This cap closes the rear of an extruded aluminium electronics case and presents its plug and controls. Distances count rearwards from the case's end, heights from its axis. The case is anodised, 66 x 44.5 mm outside with 1.6 mm walls; its M3 screw ports lie 29 mm to either side, 2 mm up. Between case and cap goes a seal, 1 mm free and 0.8 mm squeezed, on the outermost 0.9 mm. A D-sub plug, 3.76 mm below the axis, has its 39.2 x 12.6 mm flange face at 4 mm, a 26.1 x 9.2 mm shell and jack screws 33.3 mm apart. In a row 13 mm up, seen from behind, are 3 mm LEDs at 8, -6 and -11.5 mm, a 2.8 mm button at 1 mm ending at 4.45 mm, and a 4.5 mm rotary switch at 16.5 mm. The button must not be pressed by accident. IP40, a hand's 100 N push, electrical screening; 3,000 a year. The plain front end could share tooling.

Screening and the push call for metal, and shared tooling for a neutral blank: I die cast A380 without openings, so the same casting can serve the front, and mill this end's openings. Powder coating follows, with the land and the plug's seat masked.

The outer face lies 5.5 mm behind the case, so the button ends 1 mm below it and takes a pen. The floor is 2.5 mm and the rim 2 mm thick, with 3 degrees of draft outside and 7 inside. Bosses of 6 mm back the countersunk screws.

A land 0.8 mm high, set in by 1 mm, stops on the case wall. It limits the seal's squeeze and closes the shield, but only on bare metal: the case's anodising insulates, so the case must be cut to length after anodising, or its end faced bare.

Behind the plug a pocket thins the floor to 1.5 mm, so the flange seats at 4 mm and the shell stands out far enough to mate. The opening clears the shell by 0.4 mm. Holes are 3.4 mm for the LEDs, 3.8 mm for the button and 5.5 mm for the switch; the last two leave 0.5 mm rings, under IP40's 1 mm.

CAD program (CadQuery, mm):

```python
"""Rear cap. z counts forward from its outer face, 5.5 behind the case's end; x is to the left as seen from behind, y up from the axis."""

from math import acos, atan2, cos, degrees, hypot, radians, sin, sqrt, tan
import cadquery as cq

M3_CLEAR = 3.4
SCREW_SUNK = 0.5
SINK_D = 6
SIDE_R, SIDE_X, SIDE_Z, BELLY_R = 23, 10, 3.5, 44
FLAT_Z, EAR_R, EAR_ANGLE, EAR_FLANK = 21.5, 0.8, 55, 45
HOUSING_L, CASE_L = 92, 81
CAP_STOP = (HOUSING_L - CASE_L) / 2
PORT_X, PORT_Z = 29, 2
PORTS = [(-PORT_X, PORT_Z), (PORT_X, PORT_Z)]
SEAL_GAP = 0.8
CAP_L, CAP_DRAFT, CAP_R = CAP_STOP - SEAL_GAP, 3, 0.5
CAP_FLOOR, CAP_WALL, CORE_DRAFT, LAND_IN, BOSS_D = 2.5, 2, 7, 1, 6
PITCH = 2.54
MAIN_Z = PITCH
CONTROL_Z = 16.5
DSUB_UP = 6.3
DSUB_POSTS = 33.3
SHELL_W = 25.3
SHELL_H = 8.4
SHELL_R = 2.6
LOCK_HOLE = 3.2
PANEL_T, DSUB_POCKET, DSUB_PLAY = 1.5, (41, 14.4, 2.2), 0.8
DSUB_Z = MAIN_Z - DSUB_UP
HEX_POSTS = [(-DSUB_POSTS / 2, DSUB_Z), (DSUB_POSTS / 2, DSUB_Z)]
KEY_UP = 3.5
LED_HOLE = 3.4
KEY_HOLE = 3.8
ROTOR_HOLE = 5.5
ADDRESS_X, STATUS_X, KEY_X, RELAY_LED_X = 16.5, 8, 1, (-6, -11.5)
KEY_Z = CONTROL_Z - KEY_UP
LED_HOLES = [(-x, KEY_Z) for x in (STATUS_X, *RELAY_LED_X)]


def polar(centre, radius, angle):
    a = radians(angle)
    return (centre[0] + radius * cos(a), centre[1] + radius * sin(a))


def arc(centre, radius, start, end):
    """Start, middle and end point of an arc."""
    return [polar(centre, radius, a) for a in (start, (start + end) / 2, end)]


def outline(z, draft=0, inset=0, ears=True, bosses=False):
    """The case's section at height z, moved in by inset, then grown all round by draft."""
    meet = degrees(acos(SIDE_X / (BELLY_R - SIDE_R)))  # where side and belly are tangent
    centre = (SIDE_X, SIDE_Z)
    grow = draft - inset
    side_r, flat = SIDE_R + grow, FLAT_Z + grow

    # the right half, from the belly up
    if ears:
        ear = polar(centre, SIDE_R - EAR_R, EAR_ANGLE)
        half = [
            arc(centre, side_r, -meet, EAR_ANGLE),
            arc(ear, EAR_R + grow, EAR_ANGLE, 90 + EAR_FLANK),
        ]
        tip = half[-1][-1]
        half.append([tip, (tip[0] - (tip[1] - flat) / tan(radians(EAR_FLANK)), flat)])
    else:
        reach = SIDE_R - inset - CAP_WALL  # from the side's centre to those of its fillets
        rise = FLAT_Z - inset - CAP_WALL - SIDE_Z
        turn = degrees(atan2(rise, sqrt(reach**2 - rise**2)))
        half, start = [], -meet
        if bosses:
            port = (PORT_X, PORT_Z)
            dx, dy = PORT_X - SIDE_X, PORT_Z - SIDE_Z
            away, gap = hypot(dx, dy), BOSS_D / 2 + CAP_WALL
            aim = degrees(atan2(dy, dx))
            spread = degrees(acos((reach**2 + away**2 - gap**2) / (2 * reach * away)))
            low, high = aim - spread, aim + spread
            below, above = polar(centre, reach, low), polar(centre, reach, high)
            up = degrees(atan2(port[1] - below[1], port[0] - below[0]))
            down = degrees(atan2(port[1] - above[1], port[0] - above[0]))
            half = [
                arc(centre, side_r, -meet, low),
                arc(below, CAP_WALL + draft, low, up),
                arc(port, BOSS_D / 2 - draft, up + 180, down + 180),
                arc(above, CAP_WALL + draft, down, high),
            ]
            start = high
        half += [
            arc(centre, side_r, start, turn),
            arc(polar(centre, reach, turn), CAP_WALL + draft, turn, 90),
        ]

    end = half[-1][-1]
    mirrored = [[(-x, y) for x, y in reversed(points)] for points in reversed(half)]
    section = cq.Workplane("XY", origin=(0, 0, z)).moveTo(*half[0][0])
    for points in [*half, [end, (-end[0], end[1])], *mirrored]:
        if len(points) == 3:
            section = section.threePointArc(points[1], points[2])
        else:
            section = section.lineTo(*points[1])
    belly_z = SIDE_Z + sqrt((BELLY_R - SIDE_R) ** 2 - SIDE_X**2)
    section = section.threePointArc((0, belly_z - BELLY_R - grow), half[0][0])
    return section.close().val()


def drafted(bottom, top, angle, **section):
    """A solid that widens upwards by angle and has its nominal section at CAP_L."""
    slope = tan(radians(angle))
    wires = [outline(z, (z - CAP_L) * slope, **section) for z in (bottom, top)]
    return cq.Workplane(obj=cq.Solid.makeLoft(wires, True))


def cap_casting():
    """Both caps are milled from this casting. Its outer face is z = 0."""
    cap = drafted(0, CAP_L, CAP_DRAFT).edges("<Z").fillet(CAP_R)
    # bears on the case all round and limits the seal's squeeze
    land = drafted(CAP_L, CAP_STOP, -CAP_DRAFT, inset=LAND_IN, ears=False)
    hollow = (
        drafted(CAP_FLOOR, CAP_STOP, CORE_DRAFT, inset=CAP_WALL, ears=False, bosses=True)
        .edges("<Z")
        .fillet(0.8)
    )
    return cap.union(land).cut(hollow)


def cap_blank():
    cap = cap_casting()
    screw = (
        cq.Workplane("XZ")
        .polyline(
            [
                (0, -1),
                (SINK_D / 2, -1),
                (SINK_D / 2, SCREW_SUNK),
                (M3_CLEAR / 2, SCREW_SUNK + (SINK_D - M3_CLEAR) / 2),
                (M3_CLEAR / 2, CAP_STOP + 1),
                (0, CAP_STOP + 1),
            ]
        )
        .close()
        .revolve(360, (0, 0, 0), (0, 1, 0))
    )
    for x, z in PORTS:
        cap = cap.cut(screw.translate((x, z, 0)))
    return cap


def dee(grow):
    """The inside of the D-sub's shell, grown all round, wide side down."""
    corner = SHELL_R + grow
    width = SHELL_W + 2 * (corner * tan(radians(50)) - SHELL_R)
    return cq.Sketch().trapezoid(width, SHELL_H + 2 * grow, 80).vertices().fillet(corner)


pocket = (
    cq.Workplane("XY", origin=(0, DSUB_Z, PANEL_T))
    .placeSketch(cq.Sketch().rect(*DSUB_POCKET[:2]).vertices().fillet(DSUB_POCKET[2]))
    .extrude(CAP_FLOOR)
)
opening = (
    cq.Workplane("XY", origin=(0, DSUB_Z, 0))
    .placeSketch(dee(DSUB_PLAY))
    .extrude(PANEL_T)
)

cap = cap_blank().cut(pocket).cut(opening)
cap = cap.pushPoints(HEX_POSTS).circle(LOCK_HOLE / 2).cutThruAll()
cap = cap.pushPoints(LED_HOLES).circle(LED_HOLE / 2).cutThruAll()
cap = cap.pushPoints([(-KEY_X, KEY_Z)]).circle(KEY_HOLE / 2).cutThruAll()
cap = cap.pushPoints([(-ADDRESS_X, KEY_Z)]).circle(ROTOR_HOLE / 2).cutThruAll()

result = cap
```
